Some of our air bearing pads are pressed on to their guideway by springs. We need the adjusting screw that houses those springs and the plunger that pushes the pad.

Measure from the centre of the plunger's 8 mm ball end, along the axis. The plunger's 8 mm shank ends at 9 mm, with an O-ring of 8.5 mm outside diameter round it at 6 mm; a 4 mm stem goes on to 14.5 mm. The disc springs sit on that stem: 8 mm outside, 4.2 mm bore, 4 mm high as fitted, up to 300 N.

The screw runs in M12 x 1 threads. Some are in 12.7 mm plates that begin at 3 mm; others are in a wall whose outer face is at 20.5 mm. A 6 mm lock nut goes on outside. It is set from the outer end, with the air on. The parts should stay together as a cartridge when taken out. 1,400 a year, indoors.

Everything is round and on one axis, so it is turned from 303 bar, which cuts well and won't rust beside the air films; the key socket is broached.

The thread runs from 3 to 30 mm. At the thicker wall the lock nut ends at 26.5 mm, which leaves 3.5 mm showing for adjustment.

From the inner end an 8.2 mm bore goes 10 mm deep, to the back of the springs at 13 mm. It guides the plunger's shank and squeezes the O-ring by 15 %, enough to hold plunger and springs in when the screw is removed. The mouth is opened to 8.8 mm so that the ring slides in. A 4.2 mm hole continues for 3 mm, so the stem has 1.5 mm to move back. The springs bear on the ring-shaped step between. Spread over all of it, 300 N would be about 8 MPa, but a disc spring is conical and touches only with its rim. With the last disc's outer rim on the step, and a contact 0.2 mm wide, it is about 60 MPa, which 303 bears easily, as it yields above 200 MPa.

The outer end has a 5 mm hexagon socket. About 4 mm of solid metal remains between it and the spring bore.

CAD program (build123d, mm):

```python
"""Preload screw. M12 x 1, bored for a plunger and its disc springs; origin at the ball's centre."""

import math
from build123d import *

Z = Vector(0, 0, 1)
CUT = Mode.SUBTRACT
SEAT_D = 8.2
SEAT_MOUTH = 8.8
PAD_M = 12
PAD_NECK = 3
PAD_KEY = 5
PAD_SCREW_L = 30
PLUNGER_L = 9
DISC_BORE = 4.2
DISC_STACK = 4


def seat(at, out=Z, x=None):
    """A place at a point, with its z axis along out."""
    return Location(Plane(origin=at, x_dir=x, z_dir=out))


def rod(spots, way, d, length, mode=Mode.ADD):
    """A cylinder from each spot along way."""
    with Locations(*[seat(spot, way) for spot in spots]):
        Cylinder(d / 2, length, align=(Align.CENTER, Align.CENTER, Align.MIN), mode=mode)


def cone(spots, out, d, angle=90):
    """A conical seat, d across, in a face that looks along out."""
    with Locations(*[seat(spot, -out) for spot in spots]):
        Cone(d / 2, 0, d / 2 / math.tan(math.radians(angle / 2)), align=(Align.CENTER, Align.CENTER, Align.MIN), mode=CUT)


def drill(spots, out, d, depth, blind=False):
    """Holes into a face that looks along out; a blind one ends in the drill's point."""
    rod(spots, -out, d, depth, CUT)
    if blind:
        cone([Vector(spot) - out * depth for spot in spots], out, d, 118)


def spin(*outline, mode=Mode.ADD):
    """A solid of revolution about z, from its outline as radius and height."""
    with BuildSketch(Plane.XZ) as section:
        Polygon(*outline, align=None)
    revolve(section.sketch, Axis.Z, mode=mode)


def hexagon(af, limits, mode=Mode.ADD):
    with BuildSketch(Plane.XY.offset(limits[0])) as section:
        RegularPolygon(af / 2, 6, major_radius=False)
    extrude(section.sketch, limits[1] - limits[0], mode=mode)


def key_socket(top):
    hexagon(PAD_KEY, (top - 5, top), CUT)
    drill([(0, 0, top)], Z, PAD_KEY, 7, blind=True)


def pad_thread(length):
    r = PAD_M / 2
    spin((0, PAD_NECK), (r - 0.7, PAD_NECK), (r, PAD_NECK + 0.7), (r, length - 0.7), (r - 0.7, length), (0, length))


length = PAD_SCREW_L

mouth, depth = [(0, 0, PAD_NECK)], PLUNGER_L + DISC_STACK - PAD_NECK
with BuildPart() as screw:
    pad_thread(length)
    drill(mouth, -Z, SEAT_D, depth)
    drill(mouth, -Z, DISC_BORE, depth + 3, blind=True)
    cone(mouth, -Z, SEAT_MOUTH)
    key_socket(length)

result = screw.part
```
